Design the forearm of a six-axis spot welding robot, 200 a year. Measure along its axis from the elbow axis, in mm.

- At 235 it stands on the elbow housing: socket 110, 8.5 deep; twelve M12 screws from behind on a 144 circle.
- From 227 to 245 it holds a bearing of 90 outside.
- At 975 it takes a reducer: flange 216, pilot 186 x 16, twelve M8 on a 202 circle. The body, 176 across, reaches back to 925, its 70 hub to 890.
- A 60 shaft turns inside.
- A hose retractor bolts to one side at 460 and 920, standing 84 and 116 off the axis, each by two M8 62 apart.

Loads: 210 kg at 1,470 and 90 kg of wrist at 1,200, times 2.5 in a hard stop; 3,500 N m of twist. Expect weld spatter.

Bending and twist both suit a round tube, and the shaft needs a hole anyway. I cast it in ductile iron, lying round a single core, and turn both ends.

The tube tapers from about 150 to 142 mm outside, with walls of 12. At 420 mm the standing load gives 2.85 kN m; over 167,000 mm³ that is 17 MPa, and 43 in a hard stop. So the wall follows from stiffness and sound casting, not from strength.

The rear flares to a 196 flange for the M12 threads. The front opens into a 224 drum, which backs the reducer's flange and leaves room round its hub. The spigot is 8 long in a socket of 8.5, so it only centres and the flange alone bears. The bearing seat begins inside that spigot.

Two cast pads bring the retractor's seats to their heights. A low pad on top and a drilled mark on the drum complete it.

The part in CadQuery (millimetres):

```python
"""Forearm."""

import math
import cadquery as cq

PITCH = {8: 1.25, 12: 1.75}  # ISO 261 coarse
PLAY = 0.05  # a pilot or journal is this much under its bore
PRESS = 0.014  # the bearing's seat is bored this much under the bearing's outside
STOCK = 3  # what the foundry leaves on the faces that are machined
BEARING_OUTER, BEARING_WIDTH = 90, 18  # sealed ball bearing 6011-2RS C3, 55 x 90 x 18
CASE_SEAT = 212
ROOT = 235
ROOT_SPIGOT_D = 110
ROOT_SPIGOT = 8
ROOT_R, TUBE_R, TUBE_WALL, WRIST_DRUM_R, STEM_FACE = 98, (76, 71), 12, 112, 1020
REDUCER_BODY_D = 186
REDUCER_FLANGE = (28, 45)  # from the carrier's face to the flange's two faces
FOREARM_END = STEM_FACE - REDUCER_FLANGE[1]
FOREARM_PAD = (-43, (395, 455))  # a low pad on top of the tube: its near edge, its two ends
RETRACTOR_FOOT = 8
RETRACTOR_PADS = ((TUBE_R[0] + 8, 460), (WRIST_DRUM_R + 4, 920))  # height, place
WITNESS_D, WITNESS_DEPTH = 4, 2


def outline(points):
    """A closed outline; a third number rounds that corner."""
    corners = [p[:2] for p in points]
    sketch = cq.Sketch().polygon([*corners, corners[0]])
    for a, b, radius in (p for p in points if len(p) == 3):
        sketch = sketch.reset().vertices(cq.selectors.NearestToPointSelector((a, b, 0))).fillet(radius)
    return sketch.reset()


def spun(points):
    """A solid of revolution from (radius, height) points about z."""
    return cq.Workplane("XZ").placeSketch(outline(points)).revolve(360, (0, 0, 0), (0, 1, 0))


def drilled(d, depth):
    """The profile of a drilled hole with its 118 degree point, down from z = 0."""
    return [(0, 0), (d / 2, 0), (d / 2, -depth), (0, -depth - d / 2 * math.tan(math.radians(31)))]


def tapped(spots, d, length, grip):
    """Blind tapped holes for screws of that length: the thread, then the tap drill's run-on and point."""
    thread = math.ceil(length - grip + 1.5 * PITCH[d])
    drill = d - PITCH[d]
    tool = spun([(0, 1), (d / 2, 1), (d / 2, -thread), (drill / 2, -thread), *drilled(drill, thread + 2 * PITCH[d])[2:]]).val()
    return spots.eachpoint(lambda loc: tool.moved(loc), True)


def mouth(d, z, way=1):
    """The lead-in of a bore whose mouth lies at height z and opens that way."""
    return [(0, z - way * 2), (d / 2 - 1, z - way * 2), (d / 2 + 2, z + way), (0, z + way)]


def forearm_body():
    spigot = ROOT_SPIGOT_D / 2 - PLAY / 2
    body = spun([(0, ROOT - ROOT_SPIGOT), (spigot, ROOT - ROOT_SPIGOT), (spigot, ROOT), (ROOT_R, ROOT), (ROOT_R, ROOT + 14, 10), (TUBE_R[0] + 2, ROOT + 62, 120),
                 (TUBE_R[0] - 1, 420), (TUBE_R[1], 812, 30), (WRIST_DRUM_R, 846, 38), (WRIST_DRUM_R, FOREARM_END), (0, FOREARM_END)])
    foot = cq.Sketch().rect(34, 94).vertices().fillet(14).reset()
    for y, z in RETRACTOR_PADS:
        body = body.union(cq.Workplane("ZX", origin=(0, y - 32, z)).placeSketch(foot).extrude(32, taper=5))
    # the seam of the pad on the wrist drum
    y, z = RETRACTOR_PADS[1]
    body = body.edges(cq.selectors.BoxSelector((-60, y - 26, z - 25), (60, y - 2, z + 25), boundingbox=True)).fillet(4)

    near, (z0, z1) = FOREARM_PAD
    low_pad = cq.Sketch().rect(24, z1 - z0).vertices().fillet(5).reset()
    return body.union(cq.Workplane("XZ", origin=(TUBE_R[0] - 10, 0, (z0 + z1) / 2)).placeSketch(low_pad).extrude(-near, taper=3))


def forearm_room():
    seat, bearing, pilot = ROOT - ROOT_SPIGOT + BEARING_WIDTH, (BEARING_OUTER - PRESS) / 2, REDUCER_BODY_D / 2
    return spun([(0, ROOT - 70), (bearing, ROOT - 70), (bearing, seat), (38, seat), (38, ROOT + 36, 6), (TUBE_R[0] - TUBE_WALL, ROOT + 70, 20), (TUBE_R[1] - TUBE_WALL, 822, 30),
                 (pilot - STOCK, 858, 24), (pilot - STOCK, FOREARM_END - 19), (pilot, FOREARM_END - 19), (pilot, FOREARM_END + 70), (0, FOREARM_END + 70)])


forearm = (
    forearm_body()
    .cut(forearm_room())
    .cut(spun(mouth(BEARING_OUTER, ROOT - ROOT_SPIGOT, -1)))
    .cut(spun(mouth(REDUCER_BODY_D, FOREARM_END)))
)

root_spots = cq.Workplane(cq.Plane((0, 0, ROOT), (1, 0, 0), (0, 0, -1))).polarArray(144 / 2, 15, 360, 12)
forearm = forearm.cut(tapped(root_spots, 12, 45, ROOT - CASE_SEAT))

case_spots = cq.Workplane("XY", origin=(0, 0, FOREARM_END)).polarArray(202 / 2, 15, 360, 12)
forearm = forearm.cut(tapped(case_spots, 8, 35, REDUCER_FLANGE[1] - REDUCER_FLANGE[0]))

for y, z in RETRACTOR_PADS:
    pad_spots = cq.Workplane(cq.Plane((0, y, z), (1, 0, 0), (0, 1, 0))).pushPoints([(-31, 0), (31, 0)])
    forearm = forearm.cut(tapped(pad_spots, 8, 20, RETRACTOR_FOOT))

witness = spun(drilled(WITNESS_D, WITNESS_DEPTH + 1)).rotate((0, 0, 0), (0, 1, 0), 90)
forearm = forearm.cut(witness.translate((WRIST_DRUM_R + 1, 0, FOREARM_END - 8)))

result = forearm
```
